Inside a telescopic boom, a long hydraulic ram pushes the inner tube out. This piece joins the end of the piston rod to that tube.

- Datum: the axis of the cross pin, on the tube's centre line.
- The pin is 24.9 in diameter and is clamped in the tube's walls, so it doesn't turn.
- The tube is 68 wide and 108 high inside.
- The rod is 28 in diameter, of steel C45, and ends square with a 1 mm chamfer, 20 from the datum. It is welded on.
- Load: 23.6 kN of push and 16 kN of pull, along the rod.
- The ram only lines itself up; there is no regular rotation.
- Once the boom is closed, nobody can reach this joint.
- Needed: 60 a year.

Since the joint can't be reached, it should need no grease and have nothing to work loose. There is no regular rotation, so the pin runs directly in steel, in a 25 mm bore without bush or nipple. Spread over 66 mm of width, 23.6 kN gives only 14 MPa.

That width also does a second job. It fills the 68 mm tube but for 1 mm on each side, so the rod stays central without spacers, and the pin is loaded close to the walls in shear instead of bending.

The piece is a cylinder of S355, 48 in diameter, turned and bored, with one milled flat 20 from the axis for the rod. The flat is 26.5 wide, just under the rod's diameter, and leaves 7.5 of steel to the finished bore. Elsewhere the wall is then 11.5. In pull, the section beside the bore carries about 11 MPa.

The rod's weld lies so near the bore that it can draw it in by more than the pin's 0.1 of play. The bore is therefore left at 24 until the rod is welded on, and is then bored out square to the rod and reamed to 25; a reamer alone would follow the tilt of the hole. The bore's chamfers start at 1 mm, so that 0.5 of them is left after reaming.

CAD program (build123d, mm):

```python
"""Telescope eye."""

from build123d import *

GREASE_THREAD = 8
PIN = 25
BORE_STOCK = 1  # left in the bore until the rod is welded on; then it is bored out square to the rod and reamed to PIN
EYE_D = 48
EYE_FLAT = 20
TELE_EYE_W = 66
CUT = Mode.SUBTRACT


def facing(point, way):
    """A place whose z points along way."""
    return Plane(origin=point, z_dir=way).location


def block(x, y, z, mode=Mode.ADD):
    """A box between two values on each axis."""
    with Locations((sum(x) / 2, sum(y) / 2, sum(z) / 2)):
        Box(abs(x[1] - x[0]), abs(y[1] - y[0]), abs(z[1] - z[0]), mode=mode)


def both(size):
    return -size / 2, size / 2


def boss(d, start, way, length, mode=Mode.ADD):
    """A cylinder from a point along a direction."""
    with Locations(facing(start, way)):
        Cylinder(d / 2, length, align=(Align.CENTER, Align.CENTER, Align.MIN), mode=mode)


def half_section(*outline):
    """The section of a round piece from corners (diameter, z) or (diameter, z, chamfer)."""
    plain, points = [Vector(c[0] / 2, c[1]) for c in outline], []
    for k, corner in enumerate(outline):
        here, sides = plain[k], (plain[k - 1], plain[(k + 1) % len(plain)])
        points += [here + (side - here).normalized() * corner[2] for side in sides] if len(corner) > 2 else [here]
    with BuildSketch(Plane.XZ) as section:
        with BuildLine():
            Polyline(*points, close=True)
        make_face()
    return section.sketch


d = EYE_D
bore = PIN - BORE_STOCK
bore_edge = 0.5 + BORE_STOCK / 2  # reaming leaves 0.5 of it
width = TELE_EYE_W
flat = EYE_FLAT
greased = False

with BuildPart() as eye:
    revolve(half_section((bore, -width / 2, bore_edge), (d, -width / 2, 1), (d, width / 2, 1), (bore, width / 2, bore_edge)), Axis.Z)
    block((flat, d), both(d), both(width), CUT)
    if greased:
        boss(GREASE_THREAD, (0, 0, 0), (0, 1, 0), d, CUT)

result = eye.part
```
